At the end of its travel, the steel gate of an ultra-high-vacuum valve runs against a steel wall on two rollers, and then climbs 2 mm along that wall onto its seat. Measured from the gate's axis, the wall is then 60 mm away and the roller's steel pin 52.5 mm, while the gate's rim reaches 58.5 mm and its underside passes 8 mm above the pin's centre; the pin is 5.97 mm in diameter, with 14.4 mm between its shoulder and its head. Each roller takes 0.56 kN, without lubricant and after baking at 150 °C, and 80 are needed a year.

If the gate's rim slid up the wall under load, it would scrape steel on steel in vacuum. A roller of 15 mm diameter meets the wall first and holds the rim 1.5 mm clear of it. There is little choice in that size: at 12 mm the rim itself would touch, and at 16 mm the roller would rub on the gate's underside, from which it now keeps 0.5 mm.

It is turned and reamed from phosphor bronze, which runs dry on a steel pin without galling, and is cleaned for vacuum. The bore is 6 mm, for 0.03 mm of play.

The width of 14 mm fills the pin but for 0.2 mm at each end. Less the 0.5 mm chamfers, 13 mm bear on the wall, so the line load is 560 / 13 = 43 N/mm. In the bore the pressure is 560 / (6 x 14) = 7 MPa.

CAD program (CadQuery, mm):

```python
"""Nose roller."""

import cadquery as cq

EDGE = 0.5
ROLLER_D = 15
ROLLER_W = 14
RAMP_AXLE_D = 6

result = (
    cq.Workplane("XY")
    .circle(ROLLER_D / 2)
    .extrude(ROLLER_W)
    .edges("%CIRCLE")
    .chamfer(EDGE)
    .faces(">Z")
    .workplane()
    .hole(RAMP_AXLE_D)
)
```
